Under a cargo drone's belly, this beam carries a slung load of 160 N, and the crew must be able to move the slings sideways to balance a crate. It hangs from four posts in one row, at x = ±100 and ±173 mm from the middle, each with an M4 thread facing down behind a spacer 8 mm across. The slings end in shackles with 10 mm pins; the beam works outdoors in all weather, and 50 a year are needed.

One flange has to lie flat against the posts and another has to hang down for the shackles, which is what an angle gives. I saw it from standard 30 x 30 x 2 mm extrusion in 6061-T6, drill it in a jig and anodise it.

For bending along the beam, the worst place for a single sling is the middle, between the inner posts 200 mm apart. Taken as a simple beam, that gives 160 x 200/4 = 8,000 N mm. Through a shackle hole the section modulus is about 315 mm³, so the stress is some 25 MPa. The flat flange works harder, because the load hangs 9 mm to the side of the screws. With the sling at ±96 mm, nearly all of it goes to one post: 160 x 9 = 1,440 N mm. On a strip of flange some 20 mm wide and 2 mm thick, with a section modulus of 13.3 mm³, that is about 108 MPa. 6061-T6 yields at some 240 MPa, which leaves a factor of about 2.2 for gusts and jerks.

Seven 12 mm holes at 32 mm steps, out to ±96 mm, let the crew shift the slings. They sit 17 mm from the heel, with 7 mm of metal below them. The M4 holes are 10 mm from the heel, and the beam ends 8 mm beyond the outer ones, at 362 mm overall.

CAD program (CadQuery, mm):

```python
"""Cargo beam, drawn upside down: the flange that hangs down points to +z here. The origin is on the heel, midway along."""

import math
import cadquery as cq

SIDES = (1, -1)
CLEAR = {3: 3.4, 4: 4.5, 5: 5.5, 6: 6.6}


def sin(angle):
    return math.sin(math.radians(angle))


def cos(angle):
    return math.cos(math.radians(angle))


def polar(radius, angle, across=0.0):
    return radius * cos(angle) - across * sin(angle), radius * sin(angle) + across * cos(angle)


def mirrored(*points):
    return [(s * x, y) for x, y in points for s in SIDES]


def quartered(*points):
    return mirrored(*[(x, s * y) for x, y in points for s in SIDES])


def spoke(radius, angle, across=0.0):
    """A point at this radius and angle from (0, WAIST), or from (0, -WAIST) where the angle's sine is negative."""
    x, y = polar(radius, angle, across)
    return x, y + math.copysign(WAIST, sin(angle))


WAIST = 100
POST_R = 172
END_POSTS = [spoke(POST_R, a) for a in (60, 120, 240, 300)]
SIDE_POSTS, INNER_POSTS = quartered((173, 96), (173, 16)), mirrored((100, 38), (100, -16))
POSTS = END_POSTS + SIDE_POSTS + INNER_POSTS
BEAM, BEAM_T, BEAM_L, BEAM_GAUGE, BEAM_HOLE_GAUGE = 30, 2, 362, 10, 17
BEAM_HOLES, BEAM_HOLE_D = (-96, -64, -32, 0, 32, 64, 96), 12    # for the load's slings
BEAM_SCREWS = [p for p in POSTS if p[1] == INNER_POSTS[-1][1]]          # the row of four posts that carries the beam


beam = (
    cq.Workplane("YZ")
    .polyline([(0, 0), (BEAM, 0), (BEAM, BEAM_T), (BEAM_T, BEAM_T), (BEAM_T, BEAM), (0, BEAM)])
    .close()
    .extrude(BEAM_L / 2, both=True)
)
screw_holes = (
    cq.Workplane("XY")
    .pushPoints([(x, BEAM_GAUGE) for x, _ in BEAM_SCREWS])
    .circle(CLEAR[4] / 2)
    .extrude(BEAM_T)
)
sling_holes = (
    cq.Workplane("XZ")
    .pushPoints([(x, BEAM_HOLE_GAUGE) for x in BEAM_HOLES])
    .circle(BEAM_HOLE_D / 2)
    .extrude(-BEAM_T)
)

result = beam.cut(screw_holes).cut(sling_holes)
```
